The upper jaw of a slab-edge guardrail post rests on the concrete and spreads the frame's load. Take the post's slab-side face as datum: the plate starts there, with its underside level with the post's foot. An upright, 34.9 mm square, hollow and open to the rain at its top, stands on the plate with its centre 137.5 mm from the datum. When the jaws shut without a slab, the tip of a lower jaw 38 mm wide meets the underside 160 mm from the datum; that jaw can twist 3 degrees either way about an axis 17 mm behind the datum. The upright presses down with up to 3.1 kN. Nothing may reach further than 195 mm from the datum. We need 4,000 a year.

The lower jaw fixes the outline. Its tip lies 160 mm in, so a length of 173 mm gives it 13 mm to land on. Twisted by 3 degrees, the jaw's sides swing about 8 mm and reach 27 mm from the centre line; a width of 60 mm still covers them.

The upright stands directly over the loaded end, so the plate only has to spread its force, and 3/16 inch S355 plate (4.76 mm) from stock will do. Laser cutting gives the outline, with 2 mm corners, and the hole in one go.

The 20 mm hole lies under the upright's centre. It drains rain, and zinc when the welded frame is galvanized. The welds on the underside are ground flush so that the plate lies flat on the slab.

The part in OpenSCAD (millimetres):

```openscad
// Jaw plate. Origin: the underside, where it meets the post.

$fn = 96;

INCH = 25.4;
PLATE = 3 / 16 * INCH;      // both jaws
TUBE = 1.375 * INCH;
WINDOW_W = 120;             // window for the toe board
UPRIGHT_X = -(WINDOW_W + TUBE / 2);     // from the post's face
JAW_PLATE_L = 173;
JAW_PLATE_W = 60;
JAW_PLATE_R = 2;
DRAIN = 20;                 // under the upright

linear_extrude(PLATE)
    difference() {
        offset(r = JAW_PLATE_R)
            offset(delta = -JAW_PLATE_R)
                translate([-JAW_PLATE_L, -JAW_PLATE_W / 2])
                    square([JAW_PLATE_L, JAW_PLATE_W]);
        translate([UPRIGHT_X, 0])
            circle(d = DRAIN);
    }
```
